This housing holds an electric motor ahead of a wing. Sizes are in mm in the wing's axes: x aft from the root leading edge, z from the chord plane, y from the housing's own centre.

The wing's leading edge is at x 10 here. It has a notch 18 wide and 16 deep, by which the speed controller's leads come out of the wing, flanked by two ribs with inner faces at y ±9. The motor's round mount faces forward at x -116.5, axis at z -21. It is 48 across, with a 44.6 spigot reaching 11 back. Three M3 threads enter the spigot from outside, 6.5 behind the face, at 0° and ±65° from straight down.

A speed controller, 52 x 25 x 9 with fins 8 high on one face and two 3.2 screw holes 28 apart on its long centreline, goes inside with its fins in the airstream. Its plugs at both ends must be in a finger's reach. Air that has cooled the motor must get out.

Motor and propeller weigh about 0.32 kg, pull 25 N and twist with 0.8 N m. Landings reach 3 g. Sixty a year.

A slender shell that joins a round motor mount to a wing section suits printing. PA12 at 1.2 mm is light and tough enough: at 3 g the motor's 9.4 N acts about 165 mm ahead of the leading edge, which is only 1.6 N m.

That moment must not hang on the wing's thin skin alone. Two cheeks, 2.5 mm thick and 39 mm long, reach through the notch and are bonded to the ribs' faces. The rest of the shell fits over the leading edge with a 0.1 mm glue gap and tapers away over the upper surface to x 86.

The front has a 44.9 mm bore for the spigot and three flat pads for the screw heads. Underneath is a trough 96 mm long and 29 mm wide. The controller is screwed to a shelf in its roof, fins down, with room for fingers at both ends. The motor's cooling air leaves by the same opening, so no other vent is needed.

The part in build123d (millimetres):

```python
"""Right nacelle."""

import math
from functools import cache
from build123d import *

BOND = 0.1  # glue line between cut or printed faces
SKIN_BOND = 0.18  # glue line on the free side and the rim of a formed skin
PRINT_WALL = 1.2
SIDES = (1, -1)  # right, left
CHORD = 250
ROOT_Y = 120
SWEEP_RUN, SWEEP_POWER = 1420, 1.8  # the leading edge curves back to a straight trailing edge
EDGE_HALF = 1.1
WEB_X, WEB_HALF, WEB_CAMBER = 193, 5.1, 2.2  # the section keeps its depth along the hinge spar
LEAD_NOTCH = (18, 16)  # in the leading edge, inside the nacelle
CHEEK, CHEEK_X, CHEEK_Z = 2.5, (-6, 33), (-5.5, 7.5)  # two reach through the notch and carry the nacelle on its ribs
MOTOR_Y, THRUST_Z, FIREWALL_X = 473, -21, -116.5
NACELLE = ((-115, 24, -45, 3, -21), (-100, 24, -45, 4, -21), (-45, 22, -41, 10, -16), (-10, 19, -29, 14, -6), (20, 15, -19, 17, 2), (50, 9, -8, 19.5, 9), (70, 5, 6, 19.8, 14), (86, 2, 13, 18.8, 16))
ESC_X = -59
ESC_Z = -25
ESC_TILT = -7
ESC = (52, 25, 9)
ESC_SCREW_X = (-14, 14)
TROUGH_X, TROUGH_HALF, TROUGH_R, ESC_SHELF = (-44, 52), 14.5, 6, 1.5
MOTOR_D = 48
FIREWALL_LENGTH = 11
SPIGOT_D = 44.6
FIREWALL_SCREW_Z, FIREWALL_SCREWS, FIREWALL_PAD_R = -6.5, (-65, 0, 65), 24.6  # degrees from straight down
sin = lambda degrees: math.sin(math.radians(degrees))
cos = lambda degrees: math.cos(math.radians(degrees))
BASED = (Align.CENTER, Align.CENTER, Align.MIN)
ALONG_X = Rot(0, 90, 0)
NACELLE_AXIS = Plane((FIREWALL_X, 0, THRUST_Z), x_dir=(0, 0, -1), z_dir=(-1, 0, 0)).location  # z forward, x down
ESC_AT = Pos(ESC_X, 0, ESC_Z) * Rot(0, ESC_TILT, 0)


def block(xs, ys, zs, mode=Mode.ADD):
    """A box between the given limits."""
    with Locations((min(xs), min(ys), min(zs))):
        Box(abs(xs[1] - xs[0]), abs(ys[1] - ys[0]), abs(zs[1] - zs[0]), align=Align.MIN, mode=mode)


def post(d, z0, z1, mode=Mode.ADD):
    """A cylinder on the local z axis."""
    with Locations((0, 0, min(z0, z1))):
        Cylinder(d / 2, abs(z1 - z0), align=BASED, mode=mode)


def window(xs, ys, r=0, mode=Mode.SUBTRACT):
    """A rectangle between the given limits."""
    with Locations((sum(xs) / 2, sum(ys) / 2)):
        size = abs(xs[1] - xs[0]), abs(ys[1] - ys[0])
        RectangleRounded(*size, r, mode=mode) if r else Rectangle(*size, mode=mode)


def curve(points, closed=False):
    return Edge.make_spline([Vector(p) for p in points], periodic=closed, parameters=list(range(len(points) + closed)))


def closed_face(edge, *corners):
    """The face between a curve and straight lines from its end through the corners back to its start."""
    path = [edge @ 1, *map(Vector, corners), edge @ 0]
    return Face(Wire([edge, *(Edge.make_line(a, b) for a, b in zip(path, path[1:]))]))


def oval(x, half, bottom, top, mid, fullness=(2, 2)):
    """A body's section across x."""
    points = []
    for k in range(24):
        across, up = sin(15 * k), -cos(15 * k)
        n = 2 + (fullness[up < 0] - 2) * abs(across) ** 0.7  # 2 is an ellipse, and this part uses no other
        r = (abs(across) ** n + abs(up) ** n) ** (-1 / n)
        points.append((x, half * r * across, mid + (top - mid if up > 0 else mid - bottom) * r * up))
    return Face(Wire([curve(points, closed=True)]))


def faired(rows, count):
    """Rows at even steps along curves that pass through the given ones and never overshoot them."""
    steps = [math.hypot(b[0] - a[0], max(abs(v - u) for u, v in zip(a[1:], b[1:]))) ** 0.5 for a, b in zip(rows, rows[1:])]
    rates = [[(v - u) / h for u, v in zip(a, b)] for a, b, h in zip(rows, rows[1:], steps)]
    slopes = [rates[0], *([2 * p * q / (p + q) if p * q > 0 else 0 for p, q in zip(a, b)] for a, b in zip(rates, rates[1:])), rates[-1]]
    out = []
    for i in range(count):
        s, k = i * sum(steps) / (count - 1), 0
        while k < len(steps) - 1 and s > steps[k]:
            s, k = s - steps[k], k + 1
        t, h = s / steps[k], steps[k]
        out.append([(1 + 2 * t) * (1 - t) ** 2 * a + t * (1 - t) ** 2 * h * p + t * t * (3 - 2 * t) * b + t * t * (t - 1) * h * q for a, b, p, q in zip(rows[k], rows[k + 1], slopes[k], slopes[k + 1])])
    return out


def inset_rows(rows, wall):
    """The same rows one wall further in."""
    out = []
    for k, row in enumerate(rows):
        a, b = rows[max(k - 1, 0)], rows[min(k + 1, len(rows) - 1)]
        step = [wall * math.hypot(1, (b[i] - a[i]) / (b[0] - a[0])) for i in (1, 2, 3)]
        out.append((row[0], row[1] - step[0], row[2] + step[1], row[3] - step[2], row[4]))
    return out


def lofted(rows, count=14, fullness=(2, 2), ahead=()):
    with BuildPart() as part:
        loft([oval(*row, fullness) for row in (*ahead, *faired(rows, count))])
    return part.part


def thickness(f):
    """Half thickness of a four-digit aerofoil with a slimmer rear, at the share f of its chord."""
    return 5 * (0.2969 * math.sqrt(f) - 0.126 * f - 0.3516 * f**2 + 0.2843 * f**3 - 0.1036 * f**4) * (1 - f * f / 2)


def camber(f):
    return 1 - ((f - 0.4) / (0.4 if f < 0.4 else 0.6)) ** 2


def surface_points(lead, chord, height, inset, end=1):
    """Points on one side of an aerofoil, from the nose to the share end of its chord, moved inward by inset."""
    at = lambda f: Vector(lead + chord * f, height(f))
    points = [(lead + inset, 0)]
    for k in range(1, 13):
        f = end * (1 - cos(7.5 * k))
        way = (at(f) - at(f - 1e-5)).normalized()
        point = at(f) + Vector(way.Y, -way.X) * inset
        if inset > 0 and f < 0.2:  # a nose that is sharper than the inset
            point = Vector(max(point.X, lead + inset + 0.7 * chord * f), max(point.Y, 0.4 * height(f)))
        points.append((lead + chord * end - inset if k == 12 else point.X, point.Y))
    return points


def leading_edge(y):
    return CHORD * (1 - math.sqrt(1 - (max(y - ROOT_Y, 0) / SWEEP_RUN) ** SWEEP_POWER))


def wing_side(y, side, inset=0, end=1):
    """(x, z) along the upper (1) or lower (-1) surface."""
    lead = leading_edge(y)
    chord = CHORD - lead
    share = max((WEB_X - lead) / chord, 0.6)
    depth, arch = min(WEB_HALF / thickness(share), 0.125 * chord), min(WEB_CAMBER / camber(share), 0.02 * chord)
    height = lambda f: side * arch * camber(f) + depth * thickness(f) + EDGE_HALF * f + 0.4 * math.sqrt(f) * (1 - f) ** 2
    return [(x, side * (z + SKIN_BOND / 2)) for x, z in surface_points(lead, chord, height, inset, end)]


def wing_section(y, inset, at, swell=(0, 0, 0, 0), ease=0):
    """The whole section at y, drawn at y = at, swollen ahead, behind, above and below. An inner one stops short of the trailing edge."""
    ahead, behind, above, below = swell
    points = []
    for side, rise in ((1, above), (-1, below)):
        end = 0.85 if inset > 0 else 1
        row = wing_side(y, side, inset, end)[:5] + wing_side(y, side, inset + ease, end)[5:]
        points.append([(x - ahead + (ahead + behind) * x / CHORD, at, z + side * rise * min(k / 4, 1) ** 0.8) for k, (x, z) in enumerate(row)])
    return closed_face(curve(points[0][::-1] + points[1][1:]))


def firewall_screw_places():
    """On the nacelle's pads, about the thrust line, z outward."""
    return [Rot(0, 0, angle) * Pos(FIREWALL_PAD_R, 0, FIREWALL_SCREW_Z) * ALONG_X for angle in FIREWALL_SCREWS]


@cache
def make_right_nacelle():
    """Slides over the leading edge. The motor's cooling air comes through the firewall and leaves by the trough, behind the speed controller."""
    cheeks = [(side * (LEAD_NOTCH[0] / 2 - BOND), side * (LEAD_NOTCH[0] / 2 - BOND - CHEEK)) for side in SIDES]
    with BuildPart() as wing:
        loft([wing_section(MOTOR_Y + y, -BOND, y) for y in (-30, 0, 30)])
    with BuildPart() as room:
        add(lofted(inset_rows(NACELLE[:5], PRINT_WALL)))
        with Locations(ESC_AT):
            block((-ESC[0] / 2, ESC[0] / 2), (-30, 30), (0, ESC_SHELF), Mode.SUBTRACT)
            with Locations([(x, 0) for x in ESC_SCREW_X]):
                post(7, 0, 9, Mode.SUBTRACT)
        with Locations(NACELLE_AXIS):
            post(MOTOR_D + 2, -FIREWALL_LENGTH, 0, Mode.SUBTRACT)
        for ys in cheeks:
            block(CHEEK_X, ys, (-50, 50), Mode.SUBTRACT)
    with BuildPart() as part:
        add(lofted(NACELLE, 18))
        with Locations([NACELLE_AXIS * place for place in firewall_screw_places()]):
            post(7, -2, 0)
        add(room.part, mode=Mode.SUBTRACT)
        add(wing.part, mode=Mode.SUBTRACT)
        for ys in cheeks:
            block(CHEEK_X, ys, CHEEK_Z)
        with Locations(NACELLE_AXIS):
            post(SPIGOT_D + 3 * BOND, -FIREWALL_LENGTH - 1, 0, Mode.SUBTRACT)
        with Locations([NACELLE_AXIS * place for place in firewall_screw_places()]):
            post(3.4, -4, 1, Mode.SUBTRACT)
        with BuildSketch(Plane(ESC_AT)):
            window(TROUGH_X, (-TROUGH_HALF, TROUGH_HALF), TROUGH_R, Mode.ADD)
        extrude(amount=-30, mode=Mode.SUBTRACT)
        with Locations([ESC_AT * Pos(x, 0, 0) for x in ESC_SCREW_X]):
            post(2.3, 0, 9, Mode.SUBTRACT)  # 2.9 tapping screw
    return part.part


result = make_right_nacelle()
```
